- Floor of a switchgear section of about 600 kg, 1,850 mm long and 775 mm deep, on a channel base.
- Datum: left end, front frame face, underside.
- Base: M8 threads at x 100 and 1,750, y 18 and 757.
- End walls: 1.9 mm sheet with 30 mm flanges at front and rear. Each flange ends in a lip turned 15 mm into the section.
- Uprights 60 mm wide start at z 55: in front at x 400, 1,000 and 1,300, at the rear at x 1,000. Partitions stand in line with them.
- Doors hang and seal in front; covers seal front and rear. One front cover has screws at x 1,046 and 1,254, z 42.
- Cable entry: a 320 × 260 mm plate centred on x 200, y 165, screwed at ±147.5 and ±117.5.
- An earth post stands at x 60, y 375.
- Dusty room, occasional drips, 35 °C; IP52.
- 40 a year.

The floor has to join two walls, carry the uprights and give doors and covers a face to seal on. One sheet of 1.9 mm DC01 does all three. It is laser-cut, folded, welded into the carcass and powder coated with it.

The front and rear edges are folded up into rails 55 mm high with 15 mm lips. The uprights start on these rails. A rail of only 30 mm would miss the front cover's screws at 42 mm.

The rails stop 30 mm short of each end, where the walls' own flanges take over. Between them the flat floor runs on to the walls. Slots 2.1 mm wide let the walls' 1.9 mm lips through, and also relieve the ends of the bends.

The cable opening is 270 × 210 mm, so its plate rests on a 25 mm rim all round, with the screws in the middle of it. Holes of 9 mm clear the M8 base bolts.

CAD program (CadQuery, mm):

```python
"""Feeder floor. y counts from the door faces, 25 in front of the frame face."""

import cadquery as cq

SHEET = 1.9  # carcass, doors, covers, mounting plates, and the partitions that carry terminals
LONG_RADIUS = 3.2  # inside the long bends of carcass, plates and rear covers; all others have one thickness
CORNER_GAP = 0.2  # between the wings and the walls' flanges and lips; the weld that closes it is not drawn
DEPTH = 825
FRONT = 25  # face of the carcass
REAR = DEPTH - FRONT
MIDDLE = DEPTH / 2
WIDTH = {2: 400, 3: 600, 4: 300, 5: 550}  # by column
BUS_ALLEY = 4
CABLE_ALLEY = 2
FACE = 30  # sealing face beside an opening
WIDE_FACE = 55  # where a cover is screwed on
LIP = 15
CLEAR = 1  # between a sheet's edge and a lip
INSIDE = REAR - FRONT - 2 * (LIP + CLEAR)
CLEARANCE = {8: 9, 10: 11, 12: 13, 16: 17}  # holes for bolts
BASE_BOLT, BASE_BOLT_X, BASE_BOLT_Y = 8, 100, 43
CUT_CORNER = 10
GLAND_PLATE = (320, 260, 190)  # wide, deep, y
GLAND_RIM = 25
COVER_SCREW_X, COVER_SCREW_Z = 46, 42
PILOT = 3.8
COVER_PILOT = 4.4


def tray(length, rail):
    """A floor, or upside down a roof: rails at front and rear, and wings that reach into the walls. The slots for the walls' lips relieve the bends."""
    deep = REAR - FRONT
    wing = FACE - 2 * SHEET - CORNER_GAP
    section = cq.Workplane("YZ", origin=(FACE, MIDDLE, rail / 2))
    hollow = (
        section.rect(deep - 2 * SHEET, rail - 2 * SHEET)
        .extrude(length - 2 * FACE)
        .edges("|X")
        .fillet(LONG_RADIUS)
    )
    opening = section.center(0, rail / 2).rect(deep - 2 * LIP, rail).extrude(length - 2 * FACE)
    rails = (
        section.rect(deep, rail)
        .extrude(length - 2 * FACE)
        .edges("|X")
        .fillet(LONG_RADIUS + SHEET)
        .cut(hollow)
        .cut(opening)
    )
    middle = cq.Workplane("XY", origin=(length / 2, MIDDLE, 0))
    sheet = middle.rect(length - 2 * SHEET, INSIDE).extrude(SHEET)
    wings = (
        middle.rarray(length - 2 * SHEET - wing, 1, 2, 1)
        .rect(wing, deep - 2 * (SHEET + CORNER_GAP))
        .extrude(SHEET)
        .edges("|Z")
        .fillet(LONG_RADIUS)
    )
    return rails.union(sheet).union(wings)


length = sum(WIDTH.values())

base_bolts = (
    cq.Workplane("XY", origin=(length / 2, MIDDLE, 0))
    .rarray(length - 2 * BASE_BOLT_X, DEPTH - 2 * BASE_BOLT_Y, 2, 2)
    .circle(CLEARANCE[BASE_BOLT] / 2)
    .extrude(SHEET)
)

wide, deep, y = GLAND_PLATE
gland = cq.Workplane("XY", origin=(WIDTH[CABLE_ALLEY] / 2, y, 0))
gland_opening = (
    gland.rect(wide - 2 * GLAND_RIM, deep - 2 * GLAND_RIM)
    .extrude(SHEET)
    .edges("|Z")
    .fillet(CUT_CORNER)
)
gland_screws = (
    gland.rarray(wide - GLAND_RIM, deep - GLAND_RIM, 2, 2)
    .circle(PILOT / 2)
    .extrude(SHEET)
)

alley_left = sum(wide for column, wide in WIDTH.items() if column < BUS_ALLEY)
cover_screws = (
    cq.Workplane("XZ", origin=(alley_left + WIDTH[BUS_ALLEY] / 2, FRONT, COVER_SCREW_Z))
    .rarray(WIDTH[BUS_ALLEY] - 2 * COVER_SCREW_X, 1, 2, 1)
    .circle(COVER_PILOT / 2)
    .extrude(-SHEET)
)

result = (
    tray(length, WIDE_FACE)
    .cut(base_bolts)
    .cut(gland_opening)
    .cut(gland_screws)
    .cut(cover_screws)
)
```
